An elbow simulator's aluminium base stands on rubber feet 3 mm high, but for hard use it is bolted to a steel bench top through four 5.5 mm holes, and this part must carry each M5 bolt's 4 kN from base to bench. The feet should still touch the bench and be squeezed by no more than a fifth of their height; the nearest foot is 12 mm across, with its centre 13.45 mm from the hole's axis. The room is dry, the part must stay with the base when the bolts are out, and eight are needed a year.

The feet set the thickness. A fifth of 3 mm is 0.6 mm, so anything from 2.4 to just under 3 mm works, and 2.5 mm sheet squeezes them by a sixth. The outline is a plain ring, laser-cut from 5052-H32, with the same 5.5 mm bore as the base.

The outside is 14 mm. That leaves about 0.45 mm to the nearest foot and gives a bearing area of π/4 x (14² − 5.5²) = 130 mm². At 4 kN the pressure is 31 MPa, far below the sheet's yield of nearly 200 MPa, so the bolt stays tight. A thin film of epoxy under the base keeps the ring in place. The bolt's 4 kN passes through it too, so it must set hard before the bolt is drawn up; a soft glue or tape would creep and let the bolt slacken.

The model, in build123d:

```python
"""Bench spacer."""

from build123d import *

BENCH_SPACER_D, BENCH_SPACER_T = 14, 2.5  # the bench bolts are drawn up on these, and squeeze the feet by a sixth
CLEAR = {2: 2.4, 2.5: 2.9, 3: 3.4, 4: 4.5, 5: 5.5, 6: 6.6, 8: 9}
ON_FLOOR = (Align.CENTER, Align.CENTER, Align.MIN)
bore = CLEAR[5]
d = BENCH_SPACER_D
length = BENCH_SPACER_T

with BuildPart() as sleeve:
    Cylinder(d / 2, length, align=ON_FLOOR)
    Hole(bore / 2)

result = sleeve.part
```
